Two lenses of a high-power laser objective must be held at a fixed distance, rim to rim.
1. Datum: the flat rim of the lower lens, z up, on the optical axis. That lens is 109 mm across and its rim is flat outside 104 mm.
2. The upper lens is 96 mm across, with its flat rim, outside 92 mm, at z 8.5 mm.
3. Both lenses bulge toward each other and come within 0.84 mm on the axis; they must never touch.
4. The barrel's bore is 109 mm up to z 9 mm, where it steps in to 96 mm. Parts go in from below.
5. Stray laser light, of 1030 to 1085 nm, reaches the gap; it must not be thrown back into the beam.
6. A threaded ring below clamps the stack lightly.
7. 200 a year.

With 0.84 mm between the lenses' crowns, the height of 8.5 mm is the size that counts. The two end faces are therefore plain, parallel lands that a lathe can face accurately. The piece is turned from 6061 and anodised black to absorb stray light. The colour must be an inorganic one: the common organic dyes look black, but reflect much of the light at 1030 to 1085 nm.

The bore is a cone, 92.4 mm at the top and 104.4 mm at the foot, so at each end it starts 0.2 mm outside the lens's curved face. The upper lens rests on a land 1.8 mm wide. A straight bore of 92.4 mm would reach over the lower lens's clear face, and one of 104.4 mm would miss the upper lens altogether. The 0.2 mm is there because the ring can lie 0.05 mm off the axis: with 92 and 104 mm, just where the flat rims start, its sharp edges would then press on the lenses' curved faces at one side.

The outside is 108.9 mm, 0.1 mm under the bore, so the ring slides in without jamming. Its top stays 0.5 mm below the barrel's step, and the clamping force goes through the glass rims. Both outer edges are broken by 0.3 mm.

CAD program (build123d, mm):

```python
"""Lower spacer."""

from build123d import *

LENSES = ((86, 80, 24, 15, -240, -465), (96, 90, 12, 4, -160, 200), (96, 92, -1, -4.5, -440, 210), (109, 104, -13, -16, 530, 149))
SPACERS = ((96, 81, 81), (96, 92, 92), (109, 92.4, 104.4))  # outside, bore at the top and at the foot; the last clears the curved faces by 0.2 a side


def half_section(*corners):
    """The sketch of a turned piece: corners of diameter, height and, if it is broken, chamfer."""
    points, plain = [], [Vector(c[0] / 2, c[1]) for c in corners]
    for k, (corner, p) in enumerate(zip(corners, plain)):
        neighbours = plain[k - 1], plain[(k + 1) % len(plain)]
        points += [p + (q - p).normalized() * corner[2] for q in neighbours] if len(corner) > 2 else [p]
    with BuildSketch(Plane.XZ) as section:
        Polygon(*points, align=None)
    return section.sketch


k = 2

(d, upper, lower), height = SPACERS[k], LENSES[k][3] - LENSES[k + 1][2]
with BuildPart() as spacer:
    revolve(half_section((d - 0.1, 0, 0.3), (d - 0.1, height, 0.3), (upper, height), (lower, 0)), Axis.Z)

result = spacer.part
```
